In a wafer dryer, an electric cylinder stands beside the vessel and must raise a rod that enters the vessel from below; this part links the two. Take the rod's axis as datum. The rod is 20 mm across, with an M8 thread 22 deep in its end. The cylinder's end plate, 48 mm deep, is centred 390 mm in front and has M8 threads 15 deep at 375 and 405 mm. Both faces look down at one level. At the bottom of the stroke that level is only 28 mm above a tray, and tools reach it from below. The load is 95 N in use, but the cylinder can push 600 N if the rod jams. Alcohol vapour surrounds it. One per machine, 12 a year.

This is a cantilever in a low space. A flat bar of 304, 50 × 20 and 440 long, spans from the cylinder's plate to the rod and leaves 8 mm over the tray at the bottom of the stroke.

The jam load decides the section. At the nearer cylinder screw the moment is 600 × 375 = 225 N m. Through the screw hole and its counterbore the section modulus is about 2400 mm³, so the stress is 94 MPa, under half the 210 MPa proof stress. In normal use the tip sinks about a quarter of a millimetre, which does not matter to a slow lift.

Three M8 screws go in from below. Their heads are 8 mm high and lie in counterbores 9 deep, so nothing sticks out toward the tray. That leaves 11 mm under each head, and an M8 × 25 screw reaches 14 mm into the threads above. The bar is sawn, drilled and counterbored.

The part in build123d (millimetres):

```python
"""Cradle yoke."""

from build123d import *

X = Vector(1, 0, 0)
Z = Vector(0, 0, 1)
CUT = Mode.SUBTRACT
CLEAR = {4: 4.5, 5: 5.5, 6: 6.6, 8: 9, 10: 11}  # ISO 273 medium
LINE_Y = 830
CRADLE_DRIVE_Y = 440
CRADLE_YOKE_Z = (430, 450)
CRADLE_YOKE_SCREWS = (-15, 15)


def facing(at, way=Z, across=None):
    """A place whose z points along way; on upright faces its y points up."""
    return Location(Plane(at, x_dir=across or (X if abs(way.Z) > 0.9 else Z.cross(way)), z_dir=way))


def about(size, middle=0):
    return middle - size / 2, middle + size / 2


def boss(places, way, d, length, mode=Mode.ADD):
    with Locations(*[facing(at, way) for at in places]):
        Cylinder(d / 2, length, align=(Align.CENTER, Align.CENTER, Align.MIN), mode=mode)


def drill(places, way, d, depth):
    boss(places, way, d, depth, CUT)


def cutouts(holes=(), windows=()):
    """In a sketch: holes (x, y, d) and windows (x, y, w, h, r)."""
    for d in sorted({hole[2] for hole in holes}):
        with Locations(*[hole[:2] for hole in holes if hole[2] == d]):
            Circle(d / 2, mode=CUT)
    for size in sorted({window[2:] for window in windows}):
        with Locations(*[window[:2] for window in windows if window[2:] == size]):
            RectangleRounded(*size, mode=CUT)


def sheet(w, h, t, holes=(), windows=(), r=0, at=(0, 0)):
    """A flat piece that lies on z = 0, with its middle at at."""
    with BuildPart() as piece:
        with BuildSketch():
            with Locations(at):
                RectangleRounded(w, h, r) if r else Rectangle(w, h)
            cutouts(holes, windows)
        extrude(amount=t)
    return piece.part


def panel(xs, ys, t, holes=(), windows=(), gap=0):
    """A flat piece that fills a bay, less a seam all round."""
    return sheet(xs[1] - xs[0] - 2 * gap, ys[1] - ys[0] - 2 * gap, t, holes, windows, at=(sum(xs) / 2, sum(ys) / 2))


def cradle_yoke_screws():
    return [(0, CRADLE_DRIVE_Y - LINE_Y + y) for y in CRADLE_YOKE_SCREWS] + [(0, 0)]


with BuildPart() as yoke:
    add(panel(about(50), (cradle_yoke_screws()[0][1] - 15, 20), CRADLE_YOKE_Z[1] - CRADLE_YOKE_Z[0], [(*at, CLEAR[8]) for at in cradle_yoke_screws()]))
    drill([(*at, 0) for at in cradle_yoke_screws()], Z, 15, 9)

result = yoke.part
```
